Two motor leads, each 5 mm thick, wind and unwind in a coil about 38 mm across as a robot's wrist swings through 235°. At rest one lead makes three and a half turns and the other four, and from there the wrist can unwind them by 193°. This part guides the coil and keeps it off the steel around it.

It sits in a fixed hollow axle of 45 mm bore and 23.5 mm length. The datum is the axle's outer face, where the leads leave sideways to a connector. Screw heads on that face begin 29.5 mm from the axis, and a cover lies 18.5 mm out. At the inner end the turning wrist begins, and the part must not touch it. The leads rub on it at every swing, dry, for years; it carries no other load. Quantity: 200 a year.

The leads slide on this wall, so it is acetal, which is slippery when dry and soft enough to spare their jackets. A plain sleeve with a collar is quickly turned from rod.

The outside is 45.08 mm, a light press in the 45 mm bore, with a tapered end to start it. A bore of 42 mm leaves 1.5 mm of wall. Round a coil 38 mm across at rest it would leave 2 mm of room, which is too little for the whole swing: unwound by 193°, the lead with three and a half turns keeps 2.96, and its coil would grow to 44 mm and jam. The bore can't grow in this axle, so the leads' designer is asked to make each lead 33 mm shorter. The coil is then 35 mm across at rest and 37 mm at mid-swing, and opens to 40.5 mm at most. The sleeve reaches 23 mm deep, 0.5 mm short of the axle's end, so it stays off the wrist. The moving leads pass over the bore's edge at this end, and a sharp one would wear their jackets, so it has a 0.5 mm round.

The collar, 52 mm across and 6 mm thick, stops the sleeve at the outer face and covers the axle's steel edge. Its rim lies 3.5 mm inside the screw heads. The bore flares by 2 mm at this mouth, where the leads bend away to the side.

The model, in build123d:

```python
"""Cable cartridge. Lines the hollow axle, round the coil of the motor leads."""

import math
from build123d import *

WAY = {"+X": (1, 0, 0), "-X": (-1, 0, 0), "+Y": (0, 1, 0), "-Y": (0, -1, 0), "+Z": (0, 0, 1), "-Z": (0, 0, -1)}
FLOAT = 0.5  # the axle ends this far short of the inner side of the bearing on it


def across(axis, level=0):
    """The sketch plane square to an axis."""
    return {"X": Plane.YZ.offset(level), "Y": Plane.XZ.offset(-level), "Z": Plane.XY.offset(level)}[axis[-1]]


BEARING_J5 = (50, 65, 7)
HUB_HALF = 32
J5_SEAT = 44
AXLE_T = 5
AXLE_BORE = 45
AXLE_HUB = J5_SEAT - HUB_HALF
AXLE_L = AXLE_HUB + BEARING_J5[2] - FLOAT
CARTRIDGE_T, CARTRIDGE_L, CARTRIDGE_R, CARTRIDGE_BORE = 6, AXLE_T + AXLE_L - 0.5, (AXLE_BORE + 0.08) / 2, 42
CARTRIDGE_OUTSIDE = [(CARTRIDGE_R - 0.4, -CARTRIDGE_L), (CARTRIDGE_R, 1 - CARTRIDGE_L), (CARTRIDGE_R, 0), (26, 0), (26, CARTRIDGE_T)]
CARTRIDGE_INSIDE = [(CARTRIDGE_BORE / 2, -CARTRIDGE_L, 0.5), (CARTRIDGE_BORE / 2, CARTRIDGE_T - 2), (CARTRIDGE_BORE / 2 + 2, CARTRIDGE_T)]  # rounded where the moving leads pass


def bends(corners):
    """Each corner as (where its round starts, its middle, where it ends); a sharp one is a single point."""
    out = []
    for before, corner, after in zip(corners[-1:] + corners[:-1], corners, corners[1:] + corners[:1]):
        p, r = Vector(corner[:2]), corner[2] if len(corner) > 2 else 0
        if not r:
            out.append((p,))
            continue
        a, b = (Vector(before[:2]) - p).normalized(), (Vector(after[:2]) - p).normalized()
        half = math.radians(a.get_angle(b)) / 2
        out.append((p + a * r / math.tan(half), p + (a + b).normalized() * (r / math.sin(half) - r), p + b * r / math.tan(half)))
    return out


def outline(corners):
    """A face through corners (u, v) or (u, v, radius)."""
    runs, edges = bends(corners), []
    for run, after in zip(runs, runs[1:] + runs[:1]):
        if len(run) == 3:
            edges.append(Edge.make_three_point_arc(*run))
        if (run[-1] - after[0]).length > 1e-4:
            edges.append(Edge.make_line(run[-1], after[0]))
    return Face(Wire(edges))


def turn(profile, axis="Z", at=(0, 0), mode=Mode.ADD):
    """Revolves a profile of (radius, level) or (radius, level, round)."""
    along, radial = Vector(WAY["+" + axis[-1]]), Vector(WAY["-Y" if "X" in axis else "-X"])
    origin = across(axis).from_local_coords(tuple(at))
    revolve(outline(profile).moved(Location(Plane(origin, radial, radial.cross(along)))), Axis(origin, along), mode=mode)


with BuildPart() as cartridge:
    turn(CARTRIDGE_OUTSIDE + CARTRIDGE_INSIDE[::-1])

result = cartridge.part
```
